This closes the rear of an air-bent rubber arm (8.5 bar) and plugs it into a collar. z runs forward from its rear face, y toward the chain.

Collar: bore 26 mm to z 9.5, then 27 from z 10.5 to 18; air groove at z 5.5, to be sealed on both sides; two M4 screws at 10 and 170 degrees, z 14, tips at radius 11. Rubber tube 33 x 27: starts at z 18, clamped to z 26. Pressure room: from z 31.

Lines (x, y): motor air (-1.2, -2.8), 6 mm nipple behind, 8 mm hose in front; 2.5 mm lead (3.6, 1.5); 4 mm nipples at (±3.3, 6.5), the left feeding the arm, the right the groove.

Chain: 4 mm pin along x at y 7.5, z 41, held here; link 10.9 wide; its rib, 17 wide, from z 45.2 and down to 15.5 below the pin, stops at 0 and 22.5 degrees. Pin load 1.3 kN. Wet. 120 a year.

Most of the piece is round and concentric, so I turn it from 304 bar, leave a stub in front and mill the chain's fork from that. The fork then needs no joint to carry the 1.3 kN.

Two O-ring grooves, 2 mm wide and starting at z 1.5 and 7.5, straddle the air groove. Their land is 25.95 mm; the body behind the tube is 26.95, so the seals pass the screws' holes without touching them. The screws enter seats 2.5 mm deep, and being 160 degrees apart they fit one way round only.

Two ridges of 28.6 mm, between z 20 and 25, bite into the tube under its clamp. The hose's seat is 10 mm deep, for potting.

The fork has 3 mm cheeks and an 11 mm gap, which leaves the link 0.1 mm of play. The pin presses into 3.98 mm holes. Each cheek ends 4.2 mm past the pin: a heel reaching 15.5 mm below the pin stops the link when straight, and a bevel above stops it at 22.5 degrees.

The model, in FreeCAD:

```python
"""Rear flange."""

import math
import FreeCAD as App
import Part
from FreeCAD import Vector

X = Vector(1, 0, 0)
Z = Vector(0, 0, 1)
SIDES = (-1, 1)
SEAL_GROOVE = 2
SEAL_DEPTH = 1.2


def polar(radius, degrees):
    return radius * math.cos(math.radians(degrees)), radius * math.sin(math.radians(degrees))


def tan(degrees):
    return math.tan(math.radians(degrees))


def hole(at, along, d, depth):
    """The room of a drilled hole, with its drill point; depth is that of the full diameter."""
    bore = Part.makeCylinder(d / 2, depth, at, along)
    point = Part.makeCone(d / 2, 0.005, 0.3 * d, at + along * depth, along)
    return bore.fuse(point)


def groove(d, root, start, width):
    """Four corners of a turned groove, as (diameter, z)."""
    return [(d, start), (root, start), (root, start + width), (d, start + width)]


RING_L = 24
ARM_BORE = 27
FLANGE_Z, FLANGE_L, SEAL_BORE, SEAL_LAND = RING_L, 31, 26, 10.5  # the seals' bore is narrower, so that their O-rings pass the tapped holes untouched
AIR_RING_Z = 5.5
COLLAR_SCREWS = (10, 170)
COLLAR_SCREW_Z = 38
COLLAR_SCREW_TIP = 11
RIDGE_D = 28.6
RIDGES_L = 5
FREE_D = 26.6
FLANGE_SEALS = [AIR_RING_Z - SEAL_GROOVE / 2 + 3 * s for s in SIDES]
FLANGE_RIDGES = 20
_flange, _land = ARM_BORE - 0.05, SEAL_BORE - 0.05
_ridges = lambda before, z, after: [(before, z), (RIDGE_D, z), *groove(RIDGE_D, _flange, z + 1, RIDGES_L - 2), (RIDGE_D, z + RIDGES_L), (after, z + RIDGES_L)]
FLANGE_OUT = [(_land - 2 * 0.5, 0), (_land, 0.5), *[p for z in FLANGE_SEALS for p in groove(_land, SEAL_BORE - 2 * SEAL_DEPTH, z, SEAL_GROOVE)],
              (_land, SEAL_LAND), (_flange, SEAL_LAND + 1), *_ridges(_flange, FLANGE_RIDGES, FREE_D), (FREE_D, FLANGE_L)]
CONTROL_R, CONTROL_TURN = 7.3, 63
MOTOR_LINE, CAMERA_LINE, CLAMP_LINE, BEND_LINE = (-1.2, -2.8), (3.6, 1.5), polar(CONTROL_R, CONTROL_TURN), polar(CONTROL_R, 180 - CONTROL_TURN)
AIR_HOSE_D = 8
POTTED = 10
LEAD_HOLE = 3.2
NIPPLE_D = 6
BEND_NIPPLE_D = 4
FLANGE_HOLES = [hole(Vector(*p, 0), Z, d, FLANGE_L) for p, d in ((MOTOR_LINE, NIPPLE_D + 0.1), (BEND_LINE, 3.2), (CAMERA_LINE, LEAD_HOLE))]
FLANGE_SEATS = [hole(Vector(*MOTOR_LINE, FLANGE_L), Z * -1, AIR_HOSE_D + 0.1, POTTED),
                *[hole(Vector(*p, 0), Z, BEND_NIPPLE_D + 0.1, AIR_RING_Z + 1) for p in (BEND_LINE, CLAMP_LINE)],
                hole(Vector(*polar(SEAL_BORE / 2, CONTROL_TURN), AIR_RING_Z), Vector(*polar(-1, CONTROL_TURN), 0), 2, SEAL_BORE / 2 - CONTROL_R),
                *[hole(Vector(*polar(ARM_BORE / 2, a), COLLAR_SCREW_Z - FLANGE_Z), Vector(*polar(-1, a), 0), 4.1, ARM_BORE / 2 - COLLAR_SCREW_TIP) for a in COLLAR_SCREWS]]
CHAIN_Y = 7.5
CHAIN_LEAD = 10
CHAIN_W = 17
CHEEK = 3
CHAIN_HEEL = 15.5
BEND_STEP = 22.5
LINK_END = 4.2  # from a pin to the plate's end and the block's rib: the heel butts there when the arm is straight, and a bevel at the full curl
FORK_GAP = CHAIN_W - 2 * CHEEK
FORK_L = CHAIN_LEAD + LINK_END
CHAIN_PIN_D = 4
FLANGE_PIN_HOLE = hole(Vector(CHAIN_W / 2, CHAIN_Y, FLANGE_L + CHAIN_LEAD), X * -1, CHAIN_PIN_D - 0.02, CHAIN_W)


def half_section(outside):
    """The face that is revolved about z: between an outside and the axis."""
    corners = [(0, outside[0][1]), *outside, (0, outside[-1][1])]
    points = [Vector(d / 2, 0, z) for d, z in corners]
    return Part.Face(Part.makePolygon(points + points[:1]))


def plate_end(pin, way, top):
    """The corners of a plate's end beyond a pin, from its heel to the top of its bevel."""
    x, y = polar(LINK_END, BEND_STEP)
    corners = [(LINK_END, -CHAIN_HEEL), (LINK_END, 0), (x, y), (x - (top - y) * tan(BEND_STEP), top)]
    return [(pin + x * way, y) for x, y in corners]


def make_fork():
    """Two cheeks that stand on z = 0 and take the chain's outer pin. Their backs are the flange's turned face."""
    top = FREE_D / 2 - CHAIN_Y
    corners = [*plate_end(CHAIN_LEAD, 1, top), (0, top), (0, -CHAIN_HEEL)]
    points = [Vector(-CHAIN_W / 2, CHAIN_Y + y, z) for z, y in corners]
    plate = Part.Face(Part.makePolygon(points + points[:1])).extrude(X * CHAIN_W)
    gap = Part.makeBox(FORK_GAP, FREE_D, FORK_L, Vector(-FORK_GAP / 2, -FREE_D / 2, 0))
    return plate.cut(gap).common(Part.makeCylinder(FREE_D / 2, FORK_L))


fork = make_fork()
flange = half_section(FLANGE_OUT).revolve(Vector(0, 0, 0), Z, 360)
flange = flange.fuse(fork.translated(Z * FLANGE_L)).removeSplitter()
for cutter in [*FLANGE_HOLES, *FLANGE_SEATS, FLANGE_PIN_HOLE]:
    flange = flange.cut(cutter)

result = flange
Part.show(result)
```
